Cold air must stay in a centrifuge's chamber, and spills must not run between its bowl and the housing. This part closes both gaps. The housing has a round hole of 474 mm in 4.5 mm of steel, and its top is the datum for height. The shut lid's flat liner lies 7 mm above it, with an insulating disc 456 mm across that hangs down to 6.5 mm below. The bowl's inner wall is 460 mm across and straight from 18 mm below downward, but the bowl stands on foam, so its height varies a little, and the foam has 1 mm of play all round, so the bowl can sit that far off the hole's centre. Buckets sweep out to a radius of 218 mm from 53 mm below. The lid is light at its front edge, so sealing it should take only about 50 N. It meets 4 °C, damp and disinfectant; 300 a year.

Two gaps of different kinds meet at one rim, so I join both seals in a single ring without a seam. EPDM stays soft in the cold and resists disinfectant. It is pressed in a mould whose upper half forms the whole inside, and the rubber stretches off it.

Against the lid a solid bead would push too hard. I use a thin lip that leans inward at 45 degrees and stands 8.4 mm high. The liner bends it by 1.4 mm instead of squashing it, which I estimate at 50 N, to be tested.

Against the bowl a seal on its flange would depend on the foam's height. A 2 mm skirt hangs into the bowl instead, down to 24 mm, and presses outward with 2 mm of interference on the straight wall. It seals at whatever height the bowl settles, and drips run into the bowl. The bowl's play sideways sets the interference: with only 0.5 mm, a bowl 1 mm off centre would leave up to 0.5 mm open on one side, while 2 mm still leaves 1 mm of interference there.

Between them the ring lines the hole's cut edge, and a flange 2 mm thick lies on the housing out to 496 mm, glued down so that no spill creeps under it. The insulating disc passes inside with over 4 mm to spare.

CAD program (build123d, mm):

```python
"""Rim gasket. Lines the chamber's rim. Its skirt hangs into the bowl and presses outward on its wall; its thin lip leans inward and bends under the liner with some 50 N.
z = 0 is the housing's top."""

from build123d import *

SKIN = 1.5
TOP = 590
ROOF_T = 3
ROOF_LOW = TOP - SKIN - ROOF_T
LINER_LOW = 597
BOWL_R = 230
RIM_HOLE, GASKET_R, GASKET_SQUEEZE, SEAT_SQUEEZE = 237, 248, 1.4, 2  # the bowl can sit 1 off centre
GASKET_T, GASKET_KNEE, GASKET_SKIRT = 2, 14, 24


def outline(points, plane=Plane.XY):
    """A sketch through points (u, v), or (u, v, radius) where a corner is rounded."""
    with BuildSketch(plane) as sketch:
        with BuildLine():
            Polyline(*[p[:2] for p in points], close=True)
        make_face()
        for p in points:
            if len(p) > 2:
                fillet(sketch.vertices().sort_by_distance((p[0], p[1], 0))[0], p[2])
    return sketch.sketch


def turned(points, mode=Mode.ADD):
    """Revolves a section of (radius, z) about the z axis."""
    revolve(outline(points, Plane.XZ), Axis.Z, mode=mode)


def gasket_inside():
    """From the skirt's lower edge up to the flange's top."""
    skirt = BOWL_R + SEAT_SQUEEZE - GASKET_T
    return [(skirt, -GASKET_SKIRT), (skirt, 1 - GASKET_KNEE), (RIM_HOLE - 2 * GASKET_T, ROOF_LOW - TOP - 1), (RIM_HOLE - 2 * GASKET_T, GASKET_T)]


skirt, lip, root = BOWL_R + SEAT_SQUEEZE, LINER_LOW - TOP + GASKET_SQUEEZE, (RIM_HOLE + 3.4, RIM_HOLE + 6)
with BuildPart() as gasket:
    turned([*gasket_inside()[::-1], (skirt, -GASKET_SKIRT), (skirt, -GASKET_KNEE), (RIM_HOLE, ROOF_LOW - TOP), (RIM_HOLE, 0), (GASKET_R, 0), (GASKET_R, GASKET_T),
            (root[1], GASKET_T), (root[1] - lip + GASKET_T, lip), (root[0] - lip + GASKET_T, lip), (root[0], GASKET_T)])

result = gasket.part
```
